Two folded steel side frames, 130 mm high, carry the rollers of a short case conveyor. Their inner faces must stay 405 mm apart and parallel at both ends, and this part ties them there. Heights count from the top of the rollers, which are 50 mm across. At the feeding end only 14 mm remain between the last roller's surface and the frames' end; at the other end there are 60. Cases of up to 25 kg pass above and must not touch the part. The frames are never taken apart. Every conveyor has two, so the shop makes 80 a year. It buys plate and hollow sections in inch sizes.

The job is to hold a distance, so the length is the one size that counts: 405 mm, cut to fit between the frames. The laser holds that length, and the plate then serves as its own gauge while the frames are welded.

At the feeding end there are 14 mm to stand in. A 6.35 mm plate set on edge leaves more than 4 mm to the turning roller and 3 mm to the frames' end. A 19 mm square tube would not fit there, and one plain piece serves both ends.

The plate is 42 mm high, and that whole height is welded to each frame, which keeps the corners from racking. Its top edge lies 3 mm below the rollers' top, so a case slides over without catching. It needs no holes. S235 suits the weld, and the plate is painted with the frames.

The model, in FreeCAD:

```python
"""End plate, drawn lying flat: x runs across the conveyor, y is the height above the floor, where the rollers' top is at 797, and z is the thickness."""

import FreeCAD as App
import Part
from FreeCAD import Vector

PLATE_T = 6.35
CONVEYOR = (930, 1335)  # between the webs
END_PLATE_Z = (752, 794)

result = Part.makeBox(
    CONVEYOR[1] - CONVEYOR[0],
    END_PLATE_Z[1] - END_PLATE_Z[0],
    PLATE_T,
    Vector(CONVEYOR[0], END_PLATE_Z[0], 0),
)
Part.show(result)
```
